This is the upright wall of an open vacuum funnel, in which 20 L of slurry stands over a filter floor.

Heights are from the wall's lower edge.
- **Filter discs:** up to 350 mm across, laid flat on the floor.
- **Floor:** steel plate 349.8 mm across, welded in from 0 to 5 mm.
- **Cone:** 2 mm steel with a 350 mm bore, butt welded to the lower edge.
- **Rim:** a ring of 9 mm steel rod, welded on top with its inner side flush with the bore.
- **Capacity:** at least 20 L between floor and rim top. The rim may be up to 350 mm high.
- **Support:** a 34 mm wide band clamps the outside just below the rim, with a tension of 700 N.
- **Use:** cakes are scooped out and the wall is rinsed. Water and ethanol, 5 to 80 °C.
- **Making:** 500 a year, with no large press tools.

A plain cylinder does everything asked here: a scoop meets no step, and the clamp can grip anywhere along it. It is cut from 304 sheet by laser, rolled, and closed with one butt weld that is dressed flush. Deep drawing would avoid the seam but needs the press tool that is ruled out. 304 welds to the steel floor, cone and rim, and resists water and ethanol.

- **Bore, 350 mm:** the largest filter disc sets it.
- **Height, 211.8 mm:** the rim's rod rests on the wall's outer edge and brings the top to 220 mm. Above the 5 mm floor that leaves 215 mm, and π × 17.5² × 21.5 = 20,700 cm³, or 20.7 L.
- **Wall, 2 mm:** it meets the cone edge to edge for the butt weld. Under the clamp it is compressed by only 700 / (34 × 2) = 10 MPa.

There are no holes, beads or brackets to hold back solids. The one trap is under the rim: its rod touches only the wall's outer edge, which leaves a groove 2 mm deep and 3.7 mm high at the bore, just where 20 L of slurry reaches. The rim's weld must fill this groove from the inside and be dressed flush.

CAD program (CadQuery, mm):

```python
"""Funnel bowl."""

from math import sqrt
import cadquery as cq

FUNNEL_R, WALL_H = 175, 220
RIM_R = 4.5
SHEET = 2


def below(radius, r):
    """Height of a sphere's underside at r from its axis."""
    return -sqrt(radius**2 - r**2)


BOWL_H = WALL_H - RIM_R + below(RIM_R, RIM_R - SHEET)  # up to where the rim lies on it
d = 2 * (FUNNEL_R + SHEET)
wall = SHEET
length = BOWL_H

result = cq.Workplane("XY").circle(d / 2).circle(d / 2 - wall).extrude(length)
```
